Fifty thousand a year are needed of the shaft that joins a gimbal's tilting head to its slipping gear wheel. Measured outward from the boss face of the head's aluminium frame, which has an 8 mm reamed seat 5 mm deep, the shaft runs in an 8 x 12 x 3.5 mm ball bearing from 1.5 mm on, in a fixed boss that ends at 6.0 mm; it then carries disc springs of 6.2 mm bore and 1.8 mm fitted height, a 1.5 mm plate, a free-turning wheel 8.2 mm thick with a 6.05 mm bore and its teeth centred at 15.4 mm, a second 1.5 mm plate, and a 3 x 2.5 mm magnet facing an angle sensor board at 26.9 mm. The springs press with 285 N, both plates must turn with the shaft while the wheel slips at 0.5 N m, and the teeth push sideways with 33 N.

Everything sits on one axis, so the shaft is turned from 10 mm bar. Stainless 303 cuts well, resists damp and hardly disturbs the magnet's field.

The 8.04 mm spigot is knurled and pressed into the 8 mm seat, to carry 0.5 N m without a key. A 9.3 mm collar sets the bearing 1.5 mm off the frame, and the journal is ground to 7.99 mm. It ends in a shoulder at 6.4 mm, 0.4 mm clear of the fixed boss, and the disc springs stand on that.

Beyond it the shaft is 6 mm, with one flat 2.4 mm from the axis that keys both plates. A groove at 19.3 mm takes a clip, so shoulder and groove fix the spring load with nothing to adjust. Bending where the flat begins is 33 × 8.2 / 18.5 = 15 MPa. The magnet lies flush in the end, 2.7 mm from the board.

CAD program (build123d, mm):

```python
"""Drive pivot."""

from functools import cache
from math import radians, tan
from build123d import *

DRAFT = 0.6
CHEEK_X = 20.1
CHEEK_T = 2
CHEEK_FACE = CHEEK_X + CHEEK_T
TILT_BEARING = (8, 12, 3.5, 13.6, 0.8)
JOURNAL_D = TILT_BEARING[0] - 0.01
MOTOR_HIGH = 11.1
WHEEL_X = CHEEK_FACE + MOTOR_HIGH
WHEEL_WIDE = 5
PIVOT_X = 17.8
PIVOT_SPIGOT = (8.04, 4.8)
PIVOT_COLLAR_D = 9.3
BEARING_X = CHEEK_X - TILT_BEARING[4]
DISC_X, DISCS, DISC_SPRING_T = 24.2, 3, 0.6  # the clutch's springs stand in series on the pivot's shoulder, and the clip's groove fixes their load
PLATE_T = 1.5
CLUTCH_CLIP = (5, 11, 0.7)
LEVER_X, CLUTCH_X = DISC_X + DISCS * DISC_SPRING_T, WHEEL_X + WHEEL_WIDE / 2
CLUTCH_D, CLUTCH_FLAT, PIVOT_END, TILT_MAGNET = 6, 2.4, 42, (3, 2.5)
BOTTOM = (Align.CENTER, Align.CENTER, Align.MIN)


def at_z(z):
    return Plane.XY.offset(z)


def pins(plane, spots, d, height, draft=DRAFT, mode=Mode.ADD):
    """Round bosses or cored holes, d across at the plane, that narrow along its normal (against it, for a negative height)."""
    with Locations(plane), Locations(*spots):
        turn = (180 if height < 0 else 0, 0, 0)
        if draft:
            Cone(d / 2, d / 2 - abs(height) * tan(radians(draft)), abs(height), rotation=turn, align=BOTTOM, mode=mode)
        else:
            Cylinder(d / 2, abs(height), rotation=turn, align=BOTTOM, mode=mode)


def holes(plane, spots, d, depth, draft=0):
    pins(plane, spots, d, depth, draft, Mode.SUBTRACT)


def profile(*points, plane=Plane.XZ):
    """A closed outline through the points, by default (radius, z) for a revolve."""
    with BuildSketch(plane) as outline:
        with BuildLine():
            Polyline(*points, close=True)
        make_face()
    return outline.sketch


def span(plane, u, v):
    """A rectangle from u[0] to u[1] and from v[0] to v[1]."""
    return profile((u[0], v[0]), (u[1], v[0]), (u[1], v[1]), (u[0], v[1]), plane=plane)


def pivot_outline(collar_end, journal_end):
    """(diameter, z) from the spigot to the journal's end; z = 0 bears on the carrier's boss."""
    d, (spigot_d, spigot) = JOURNAL_D, PIVOT_SPIGOT
    return [(spigot_d - 0.8, -spigot), (spigot_d, 0.4 - spigot), (spigot_d, 0), (PIVOT_COLLAR_D, 0),
            (PIVOT_COLLAR_D, collar_end - PIVOT_X), (d, collar_end - PIVOT_X), (d, journal_end - PIVOT_X - 0.3), (d - 0.6, journal_end - PIVOT_X)]


DRIVE_PIVOT = pivot_outline(BEARING_X, DISC_X) + [(CLUTCH_D, DISC_X - PIVOT_X), (CLUTCH_D, PIVOT_END - PIVOT_X - 0.5), (CLUTCH_D - 1, PIVOT_END - PIVOT_X)]
CLUTCH_GROOVE = (CLUTCH_X + PLATE_T + CLUTCH_CLIP[2] - 0.8 - PIVOT_X, CLUTCH_X + PLATE_T + CLUTCH_CLIP[2] - PIVOT_X)


@cache
def make_drive_pivot():
    """Its spigot is knurled, and the press holds it by the flat."""
    end = DRIVE_PIVOT[-1][1]
    with BuildPart() as pivot:
        revolve(profile((0, DRIVE_PIVOT[0][1]), *[(d / 2, z) for d, z in DRIVE_PIVOT], (0, end)))
        revolve(span(Plane.XZ, (CLUTCH_CLIP[0] / 2, CLUTCH_D), CLUTCH_GROOVE), mode=Mode.SUBTRACT)
        extrude(span(at_z(LEVER_X - PIVOT_X - 1), (CLUTCH_FLAT, 5), (-5, 5)), end, mode=Mode.SUBTRACT)
        holes(at_z(end), [(0, 0)], TILT_MAGNET[0] + 0.1, -TILT_MAGNET[1])
    return pivot.part


result = make_drive_pivot()
```
